When an unmanned aircraft flies with a light camera, ballast in its nose replaces the missing payload. It must total 1.0 kg in five equal steps, on two level M5 bolts 70 mm apart whose threads leave 27 mm for the stack. A deck lies 34 above the bolts' line, with a compass on it. Below, the nose's curved skin is 33 from that line in the middle and 22 at 55 mm to each side. Operators add and remove the weights from behind, through a gap 124 wide and 56 high. Damp is to be expected, and 600 are needed a year.

Each step is 0.2 kg, and five must fit in 27 mm of thread, so each weight can be a 5 mm plate. Steel of that thickness needs about 50 cm² of face. A plate of 110 by 48 mm gives 25.5 cm³, or 202 g.

The compass rules out ordinary steel. Austenitic 304 is practically non-magnetic and needs no coating against damp. Lead would be smaller, but it is soft and unpleasant to handle in the field.

At 48 high the plate passes the 56 mm gap. Its lower edge lies 24 below the bolts, and a square corner at 55 mm out would strike the skin, which is only 22 below there. Corners of 12 mm radius clear it, and all four are alike so that the weight fits either way up.

Two holes of 5.8 mm slip easily over M5 bolts. The plates are laser-cut and tumbled, so they have no sharp edges for the hand.

The model, in build123d:

```python
"""Trim weight. Austenitic, because the compass lies above it. It comes out backwards, through the gap behind it."""

from build123d import *

TRIM_WEIGHT = (110, 48)
TRIM_R = 12
TRIM_T = 5
TRIM_BOLTS = [(s * 35, 0) for s in (1, -1)]
TRIM_BOLT_D = 5
CUT = Mode.SUBTRACT


def holes(d, points):
    with Locations(*points):
        Circle(d / 2, mode=CUT)


def plate(sketch, thickness):
    """A flat piece, half of it on each side of z = 0."""
    with BuildPart() as part:
        extrude(sketch.sketch, amount=thickness / 2, both=True)
    return part.part


with BuildSketch() as sketch:
    RectangleRounded(*TRIM_WEIGHT, TRIM_R)
    holes(TRIM_BOLT_D + 0.8, TRIM_BOLTS)

result = plate(sketch, TRIM_T)
```
